- Needed: 24,000 a year, one for each end of an air cylinder.
- Stops the piston at the end of its stroke.
- Datum: the closure's inner face. A boss of 10.4 mm diameter stands 2 mm out of it, with a 9.7 mm neck over the first 0.8 mm. The part must stay on this boss by itself.
- The piston's flat face, 15.9 mm across, has to come to rest 4 mm from the datum.
- Around it is a 16.7 mm bore, where air enters from the side. At one end of the cylinder it narrows to 16 mm from 2.9 mm off the datum.
- Worst blow with the stroke level: 0.51 J, with 201 N of air force still pushing. The piston must not reach the boss.
- Air must reach the whole piston face while the piston rests here.
- Dry air, some grease, 5 to 40 °C.

The stop has 2 mm to absorb 0.51 J. A ring of 14.5 x 10.5 mm in 90 Shore A urethane has 78.5 mm² of section. At a modulus of 30 MPa and 4 mm height it gives 590 N/mm and is squeezed 1.7 mm, which leaves 0.3 mm. The modulus is an estimate, so the blow is to be tested.

The 14.5 mm outside leaves 1.1 mm all round in the wide part of the bore, for air to pass and for the urethane to bulge. Four notches, 1.2 wide and 0.5 deep, lead air under the resting piston.

An inner bead of 9.8 mm snaps over the 10.4 mm boss, a stretch of about 6%, and sits in the neck without glue. Injection moulding forms bead and notches in one shot, and a stepped core draws straight out.

The part in CadQuery (millimetres):

```python
"""Bumper. A urethane ring whose inner bead, on z = 0, snaps into the neck of a closure's boss."""

import cadquery as cq

BUMPER_D, BUMPER_T, BUMPER_PLAY = 14.5, 4, 0.05  # air flows round it
BOSS_D = 10.4
NECK_D = 9.7
NECK_W = 0.8
NOTCHES, NOTCH_W, NOTCH_DEPTH = 4, 1.2, 0.5  # let air reach the whole piston while it lies on a bumper

bumper = (
    cq.Workplane("XY")
    .circle(BUMPER_D / 2)
    .extrude(BUMPER_T)
    .faces(">Z")
    .workplane()
    .cboreHole(NECK_D + 2 * BUMPER_PLAY, BOSS_D + 2 * BUMPER_PLAY, BUMPER_T - NECK_W + BUMPER_PLAY)
    .faces(">Z")
    .workplane()
    .polarArray(BUMPER_D / 2, 45, 360, NOTCHES)
    .rect(BUMPER_D / 2, NOTCH_W)
    .cutBlind(-NOTCH_DEPTH)
)

result = bumper
```
